- A removable lid over a traction battery and its live wiring, on the left fender of an outdoor electric vehicle.
- Datum: fender top under the battery's centre; x forward, y outward, z up, in mm.
- Battery 229 × 138, with fuse and caps up to z = 244.
- A fixed inner wall closes the side at y = −93. Its ledge, at z = 248, carries the lid's top. At the front it turns outward in a lip, from x = 136 to 138 and as far as y = −79, which the lid's foot must clear.
- A key isolator on that wall stands up to z = 263 at (−10, −39). Its nut is 31 across corners, and its seat, level with the ledge, spans x = −34 to 14 and reaches out to y = −15. The lid must come off past it, the key being out.
- Fender threads: M6 at (148, −63) and (148, 51).
- A clasp from the inner wall is screwed to the top with M6 at (96, −67) and (96, −39).
- Marker lamp: 10 mm neck, facing forward, at y = 47, z = 224.
- Limits: rear x = −164, outer y = 81.
- Rain, mud, knocks. 40 a year.

The lid goes on last, after everything is wired in the open, so it has a top and three walls and no inner side. I cut it from one 2 mm sheet of 5052-H32 and fold the walls down from the top. The top's three outer edges are bends, which shed rain, and nothing is welded. But the bend reliefs leave a notch 6 mm square at each upper outer corner, with a way inside of 4 × 4 mm, where rain would get in. So both notches are backed with tape and filled with polyurethane sealant after folding.

Without its foot it is 296 × 170 × 250 mm. That puts the underside of the top at 248 mm, on the ledge, with about 4 mm over the fuse's cap.

A 34 mm port passes over the isolator's nut. Rain enters the gap of 1.5 to 3.5 mm round the nut, and between bare metal faces it could creep from there, under the top and over the isolator's seat, to the live terminals below. So a ring of soft closed-cell foam, 34 × 46 and 1 mm thick, is stuck under the top round the port. The seat is level with the ledge and leaves the ring no room, but it is a tongue of 2 mm sheet, held at one edge, and yields to soft foam. The lid is lifted some 16 mm until the ring clears the lock, then drawn outward.

The front wall ends in a 24 mm foot with two screw holes, in reach from ahead. Clinch nuts in the top take the clasp, since 2 mm is too thin to tap. The upright corners keep a gap of 0.5 mm for folding, and two tabs of the front wall stand in notches of the outer one. These gaps would let in driven rain too, so a bead of the same sealant runs down the inside of both corners and round the tabs. The model below shows the bare sheet, and names tape, sealant and foam in its comments.

CAD program (CadQuery, mm):

```python
"""Left box. A lid over the battery and its wiring: with the key drawn, it lifts clear of the isolator's lock and comes away outward.

The origin is the vehicle's; the brief's datum lies at (88, 319, 330), with the axes the same way."""

import cadquery as cq

CLEAR = {3: 3.4, 4: 4.5, 5: 5.5, 6: 6.6, 8: 9, 10: 11}  # clearance holes, ISO 273
CLINCH = {5: (6.4, 8.7, 2), 6: (8.7, 11, 4), 8: (10.5, 12.7, 5.5)}  # self-clinching nuts: hole, body, height
DECK_Z = 330
SKIN_T = 2
SKIN_R = 2
BOX_REAR, BOX_FRONT, BOX_IN, BOX_OUT, BOX_TOP, BOX_FOOT, COVER_LIP = -74, 222, 226, 396, 580, 24, 14
BOX_SCREWS = [(BOX_FRONT + 14, y) for y in (256, 370)]
MARKER_AT = (366, 554)
CLASP_X = 184
CLASP_SCREWS = [(CLASP_X, y) for y in (252, 280)]
KEY_SWITCH_AT = (78, 280)
KEY_PORT = 34
BOX_TABS = ((368, 410), (452, 494))  # at the outer front corner


def side(y):
    """The plane at y; it is drawn in x and z, and extrudes toward -y."""
    return cq.Workplane("XZ", origin=(0, y, 0))


def front(x):
    return cq.Workplane("YZ", origin=(x, 0, 0))


def level(z):
    return cq.Workplane("XY", origin=(0, 0, z))


def pins(plane, d, *points, reach=8):
    """Round cutters through the wall that lies on the plane."""
    return plane.pushPoints(points).circle(d / 2).extrude(reach, both=True)


def block(xs, ys, zs):
    """A block between two values on each axis."""
    return cq.Workplane(origin=(xs[0], ys[0], zs[0])).box(
        xs[1] - xs[0], ys[1] - ys[0], zs[1] - zs[0], centered=False
    )


CORNER = SKIN_R + 2 * SKIN_T  # relief where two folds of the 2 mm skin meet; at the top it is closed with tape and sealant
SEAM = 0.5  # gap at a box's upright corners and round its tabs, sealed from inside
BEND = SKIN_R + SKIN_T  # outside radius of a fold

# front, top and rear
box = (
    side(BOX_OUT - CORNER)
    .moveTo(BOX_FRONT, DECK_Z + CORNER)
    .lineTo(BOX_FRONT, BOX_TOP - BEND)
    .tangentArcPoint((-BEND, BEND))
    .lineTo(BOX_REAR + BEND, BOX_TOP)
    .tangentArcPoint((-BEND, -BEND))
    .lineTo(BOX_REAR, DECK_Z)
    .lineTo(BOX_REAR + SKIN_T, DECK_Z)
    .lineTo(BOX_REAR + SKIN_T, BOX_TOP - BEND)
    .tangentArcPoint((SKIN_R, SKIN_R))
    .lineTo(BOX_FRONT - BEND, BOX_TOP - SKIN_T)
    .tangentArcPoint((SKIN_R, -SKIN_R))
    .lineTo(BOX_FRONT - SKIN_T, DECK_Z + CORNER)
    .close()
    .extrude(BOX_OUT - CORNER - BOX_IN)
)

# foot
foot_flange = (
    side(BOX_OUT - CORNER)
    .moveTo(BOX_FRONT - SKIN_T, DECK_Z + 2 * CORNER)
    .lineTo(BOX_FRONT - SKIN_T, DECK_Z + BEND)
    .tangentArcPoint((BEND, -BEND))
    .lineTo(BOX_FRONT + BOX_FOOT, DECK_Z)
    .lineTo(BOX_FRONT + BOX_FOOT, DECK_Z + SKIN_T)
    .lineTo(BOX_FRONT + SKIN_R, DECK_Z + SKIN_T)
    .tangentArcPoint((-SKIN_R, SKIN_R))
    .lineTo(BOX_FRONT, DECK_Z + 2 * CORNER)
    .close()
    .extrude(BOX_OUT - CORNER - BOX_IN - COVER_LIP - 2)
)
box = box.union(foot_flange)

# outer wall, folded down from the top
outer_wall = (
    front(BOX_REAR + CORNER)
    .moveTo(BOX_OUT, DECK_Z)
    .lineTo(BOX_OUT, BOX_TOP - BEND)
    .tangentArcPoint((-BEND, BEND))
    .lineTo(BOX_IN, BOX_TOP)
    .lineTo(BOX_IN, BOX_TOP - SKIN_T)
    .lineTo(BOX_OUT - BEND, BOX_TOP - SKIN_T)
    .tangentArcPoint((SKIN_R, -SKIN_R))
    .lineTo(BOX_OUT - SKIN_T, DECK_Z)
    .close()
    .extrude(BOX_FRONT - BOX_REAR - 2 * CORNER)
)
box = box.union(outer_wall)

# upright corners
box = box.union(block((BOX_REAR, BOX_FRONT), (BOX_OUT - SKIN_T, BOX_OUT), (DECK_Z, BOX_TOP - CORNER)))
for x, foot in ((BOX_REAR, DECK_Z), (BOX_FRONT - SKIN_T, DECK_Z + CORNER)):
    box = box.union(block((x, x + SKIN_T), (BOX_IN, BOX_OUT - SKIN_T - SEAM), (foot, BOX_TOP - CORNER)))
for low, high in BOX_TABS:
    box = box.cut(
        block((BOX_FRONT - SKIN_T - SEAM, BOX_FRONT), (BOX_OUT - SKIN_T, BOX_OUT), (low - SEAM, high + SEAM))
    )
    box = box.union(block((BOX_FRONT - SKIN_T, BOX_FRONT), (BOX_OUT - CORNER, BOX_OUT), (low, high)))

# holes
box = (
    box.cut(pins(level(DECK_Z), CLEAR[6], *BOX_SCREWS))
    .cut(pins(level(BOX_TOP), CLINCH[6][0], *CLASP_SCREWS))
    .cut(pins(level(BOX_TOP), KEY_PORT, KEY_SWITCH_AT))  # a foam ring, 34 x 46 x 1, is stuck round it under the top
    .cut(pins(front(BOX_FRONT), 10.5, MARKER_AT))
)

result = box
```
